Carries one toggle latch on the side of a grill.

- Datum: the shell's outer face, and the height of the lever's pivot.
- Pivot: a 4 mm rivet, 6.5 mm off the shell. The lever's sides straddle this part, 19.7 mm apart inside.
- Hook: 15 mm wide, on a second 4 mm rivet in the lever. Shut, that rivet lies 5.3 mm off the shell and 10 mm below the pivot. It runs the lever's full width, and the hook's eye is 7.7 mm across.
- The shut lever must stop with its inner face 9 mm off the shell, 26 mm below the pivot. It presses there with about 11 N. Swung open by about 118°, it must stop against this part again.
- The hook pulls the pivot upward with 80 N shut and 130 N while closing.
- Above, the bowl's skirt stands 1.4 to 3.8 mm off the shell. Its 22 mm wide notch, 14 to 16.5 mm above the pivot, must drop over this part so that the bowl cannot turn.
- Outdoors, near heat. 200,000 a year.

One bent channel can do all three jobs: pivot, stop and key for the bowl. It is 304 strip, 0.91 mm thick, from a progressive die. At 19.2 mm wide it leaves the lever 0.25 mm of play on each side and fits the 22 mm notch with 1.4 mm each side.

The sides rise to 10.5 mm only as ears round the 4.2 mm pivot holes. Elsewhere they stop at 2.9 mm, because the hook's rivet crosses them and its near edge is 3.3 mm off the shell. That height still reaches past the inner face of the bowl's skirt, and the top ends 16 mm above the pivot, inside the notch. The ears' upper edges, 4 mm above the pivot, stop the open lever.

At the foot the web turns outward into a 14 mm wide heel, 9.1 mm long, on which the lever lands. Two 3.2 mm rivet holes, 16 mm apart, hold the channel to the shell. Bearing stress at the pivot is only 130 / (2 × 4 × 0.91) = 18 MPa.

The part in CadQuery (millimetres):

```python
"""Latch bracket."""

import cadquery as cq
from math import cos, radians, sin

LATCH_T = 0.91
PIVOT_X = 6.5
CRANK_X = 5.3
PIN_D, PIN_HOLE_D, EYE_R = 4, 4.2, 4
RIVET_HOLE_D = 3.2
LEVER_W = 21.5
SIDE_PLAY = 0.25
BRACKET_W = LEVER_W - 2 * (SIDE_PLAY + LATCH_T)
BRACKET_TOP, BRACKET_L, BRACKET_RIVETS = 16, 24, (-3, -19)
SIDE_X = CRANK_X - PIN_D / 2 - 0.4  # the bracket's sides clear the hook's rivet
LEVER_LEAN = 5
WEB_X = 5.8
HEEL_W, HEEL_Z = 14, -BRACKET_L - 1  # the shut lever lands on the bracket's heel, which turns out here
HEEL_X = PIVOT_X + (WEB_X - LATCH_T + (HEEL_Z - 2 * LATCH_T) * sin(radians(LEVER_LEAN))) / cos(radians(LEVER_LEAN))
BRACKET_SIDE = [(0, BRACKET_TOP, 0), (SIDE_X, BRACKET_TOP, 1), (SIDE_X, EYE_R, 0.5), (PIVOT_X + EYE_R, EYE_R, 3.8),
                (PIVOT_X + EYE_R, -EYE_R, 3.8), (SIDE_X, -EYE_R, 1), (SIDE_X, -BRACKET_L, 1), (0, -BRACKET_L, 0)]


def channel(width, reach, height):
    """A latch channel along Z: its web's outer face at x = 0, its sides out to x = reach."""
    return (
        cq.Workplane("XY")
        .box(reach, width, height, centered=(False, True, True))
        .edges("|Z and <X")
        .fillet(2 * LATCH_T)
        .faces(">X or >Z or <Z")
        .shell(-LATCH_T)
    )


def side_view(corners, width):
    view = (
        cq.Workplane("XZ")
        .workplane(offset=-width / 2)
        .polyline([c[:2] for c in corners])
        .close()
        .extrude(width)
    )
    for x, z, radius in corners:
        if radius:
            view = view.edges(cq.selectors.NearestToPointSelector((x, 0, z))).fillet(radius)
    return view


heel = (
    cq.Workplane("XZ")
    .workplane(offset=-HEEL_W / 2)
    .moveTo(0, -BRACKET_L)
    .lineTo(0, HEEL_Z)
    .tangentArcPoint((2 * LATCH_T, HEEL_Z - 2 * LATCH_T), relative=False)
    .lineTo(HEEL_X, HEEL_Z - 2 * LATCH_T)
    .lineTo(HEEL_X, HEEL_Z - LATCH_T)
    .lineTo(2 * LATCH_T, HEEL_Z - LATCH_T)
    .tangentArcPoint((LATCH_T, HEEL_Z), relative=False)
    .lineTo(LATCH_T, -BRACKET_L)
    .close()
    .extrude(HEEL_W)
)

pin_hole = cq.Workplane("XZ", origin=(PIVOT_X, 0, 0)).circle(PIN_HOLE_D / 2).extrude(BRACKET_W, both=True)
rivet_holes = (
    cq.Workplane("YZ")
    .pushPoints([(0, z) for z in BRACKET_RIVETS])
    .circle(RIVET_HOLE_D / 2)
    .extrude(2, both=True)
)

bracket = (
    channel(BRACKET_W, PIVOT_X + EYE_R + 1, 2 * (BRACKET_L + 1))
    .intersect(side_view(BRACKET_SIDE, 2 * BRACKET_W))
    .union(heel)
    .cut(pin_hole)
    .cut(rivet_holes)
)

result = bracket
```
